Dirt enters a pool cleaner through a slot in its tank's floor. This insert lines the slot and carries the flap that keeps the dirt in. Fingers must be able to release it from below, without tools, to clear a jam. Datum: slot's centre, underside of the tank.

- Slot: 40.3 by 134.3 mm, its corners rounded by 1 mm, with a collar whose top is 14 mm up. There the slot has narrowed to 40.06 by 134.06 mm, and its corners to a radius of 0.88 mm. At each end, 4 mm up, is a ledge 22 mm wide and about 1.2 mm deep.
- Nothing may stand below the underside.
- Flap: EPDM sheet, 1.5 mm thick, 58 by 134 mm, lying on top. It hinges along one long side of the slot.
- A strip clamps the flap with two 2.9 mm screws, 28 mm from the centre and 84 mm apart; the flap's holes are 6 mm.
- When the cleaner is lifted out, up to 18 N of wet debris rests on tank and flap.
- Leaves must pass; chlorinated water. 60,000 a year.

Fingers must release it time and again, so it needs springs, and acetal lets me mould them in.

The insert drops in from inside the tank until its 2.5 mm flange rests on the collar. At each end, two slits free an arm 18 mm wide and 1.1 mm thick, whose barb snaps under the ledge. The arm bends about 0.8 mm over 9 mm as the barb passes the collar's top, a strain of 1.5 × 1.1 × 0.8/9² = 1.6%, which acetal takes repeatedly. A ribbed tab on each arm points inward, where a finger reaches it from below. The bottom stays 0.5 mm inside the tank's underside.

Below the flange, the insert's four upright corners are rounded by 1 mm, which leaves at least 0.1 mm of play to the slot all round. Square corners would overlap the slot's rounded ones by 0.1 mm near the collar's top, and the insert would jam before it is down.

The walls are about 1.7 mm thick and leave an opening of 36 by 130 mm. Two bars across it and one between them reach up to the flap and support its middle under the debris. The large end windows stay open for leaves.

The strip's screws bite into two bosses. Their collars stand 1.25 mm high through the flap's holes, so the rubber is squeezed by 0.25 mm and no more.

CAD program (build123d, mm):

```python
"""Intake throat. z = 0 lies 13 mm below the tank's underside."""

import math
from functools import cache
from build123d import *

WALL = 2.5
DRAFT = 1.0
PIN_DRAFT = 0.5
CUT = Mode.SUBTRACT


def slope(angle):
    return math.tan(math.radians(angle))


def mirrored(points):
    """The points and their twins across the centre line."""
    return [(x, s * y) for x, y in points for s in (1, -1)]


LID_Z = 13
SLOT_L, SLOT_W, THROAT_Z, CLIP_Z = 134, 40, 27, 17
THROAT_END = SLOT_L / 2 - 0.1
FLAP_T, FLAP_SQUEEZE, FLAP_SCREWS = 1.5, 0.25, mirrored([(28, 42)])


def pins(d, z0, z1, at=((0, 0),), plane=Plane.XY, draft=PIN_DRAFT):
    """Round bosses or core pins, d across at z0 and narrowing toward z1."""
    h, way = abs(z1 - z0), plane.z_dir * math.copysign(1, z1 - z0)
    roots = [Plane(plane.from_local_coords((x, y, z0)), x_dir=plane.x_dir, z_dir=way) for x, y in at]
    return [Solid.make_cone(d / 2, d / 2 - h * slope(draft), h, root) if draft else Solid.make_cylinder(d / 2, h, root) for root in roots]


def outline(points, r=0):
    """A flat face through the corners, rounded by r."""
    with BuildSketch() as flat:
        Polygon(*points, align=None)
        if r:
            fillet(flat.vertices(), r)
    return flat.face()


def rounded(length, width, r, at=(0, 0)):
    with BuildSketch() as flat:
        with Locations(at):
            RectangleRounded(length, width, r) if r else Rectangle(length, width)
    return flat.face()


def prism(face, z0, z1, plane=Plane.XY, draft=0):
    """The flat face drawn from z0 to z1 of the plane, narrowing by the draft."""
    way = face.normal_at() * abs(z1 - z0)
    try:
        solid = Solid.extrude_taper(face, way, draft) if draft else Solid.extrude(face, way)
    except Exception:  # some outlines take no taper, and are lofted
        far = face.outer_wire().offset_2d(-way.length * slope(draft), Kind.INTERSECTION)
        solid = Solid.make_loft([face.outer_wire(), far.moved(Pos(way))], ruled=True)
    if (solid.center().Z > 0) != (z1 > z0):
        solid = solid.mirror(Plane.XY)
    return solid.moved(plane.offset(z0).location)


def block(x0, x1, y0, y1, z0, z1):
    return Solid.make_box(x1 - x0, y1 - y0, z1 - z0, Plane((x0, y0, z0)))


def both_sides(shape, plane=Plane.XZ):
    return [shape, shape.mirror(plane)]


BACK = Plane.YZ  # rear views: y, z; its normal is +x
THROAT_TOP = THROAT_Z + WALL
STRIP_Z = THROAT_TOP + FLAP_T - FLAP_SQUEEZE
FLAP_HOLE = 6


def clip_slits():
    return [block(x, x + 1.5, SLOT_L / 2 - 2.45, SLOT_L / 2, LID_Z + 0.5, THROAT_Z - 1) for x in (-10.5, 9)]


def clip_reliefs():
    """They thin the clips' arms to 1.1 mm."""
    return both_sides(block(-9, 9, THROAT_END - 0.7, SLOT_L / 2, CLIP_Z - 0.1, THROAT_Z - 1))


@cache
def make_intake_throat():
    end, low = THROAT_END, LID_Z + 0.5
    with BuildPart() as throat:
        add(prism(rounded(SLOT_W - 0.4, 2 * end, 1), THROAT_Z, low, draft=PIN_DRAFT))  # its corners are rounded to pass the slot's
        add(block(-SLOT_W / 2 - 4, FLAP_SCREWS[0][0] + 5, -end, end, THROAT_Z, THROAT_TOP))
        add(prism(rounded(SLOT_W - 3.8, SLOT_L - 3.8, 1), THROAT_TOP, low, draft=PIN_DRAFT), mode=CUT)
        add(pins(6.4, THROAT_Z, THROAT_Z - 7, FLAP_SCREWS) + pins(FLAP_HOLE - 0.4, THROAT_TOP, STRIP_Z, FLAP_SCREWS))  # the strip is screwed down on collars
        add(both_sides(prism(rounded(SLOT_W - 2, 2.2, 0, (0, 14)), low, THROAT_TOP, draft=DRAFT)))
        add(prism(rounded(2.2, 28, 0), low + 1, THROAT_TOP, draft=DRAFT))
        add([prism(rounded(4, 3, 0, at), low + 1, THROAT_TOP, draft=DRAFT) for at in mirrored([(SLOT_W / 2 - 3, 42), (3 - SLOT_W / 2, 42)])])
        # a clip at each end, with a ribbed tab that 12 N press back
        add([b for slit in clip_slits() for b in both_sides(slit)], mode=CUT)
        clip = outline([(end - 0.5, CLIP_Z - 0.1), (end + 0.9, CLIP_Z - 0.1), (end + 0.9, CLIP_Z - 0.9), (end, low), (end - 9, low), (end - 9, low + 1.8), (end - 0.5, low + 1.8)])
        add(both_sides(prism(clip, -9, 9, BACK)))
        add(clip_reliefs(), mode=CUT)
        add([b for k in (3, 5.5) for b in both_sides(block(-9, 9, end - k - 1.2, end - k, low, low + 0.4))], mode=CUT)
        add(pins(2.35, STRIP_Z, THROAT_Z - 5.3, FLAP_SCREWS, draft=0), mode=CUT)
    return throat.part


result = make_intake_throat()
```
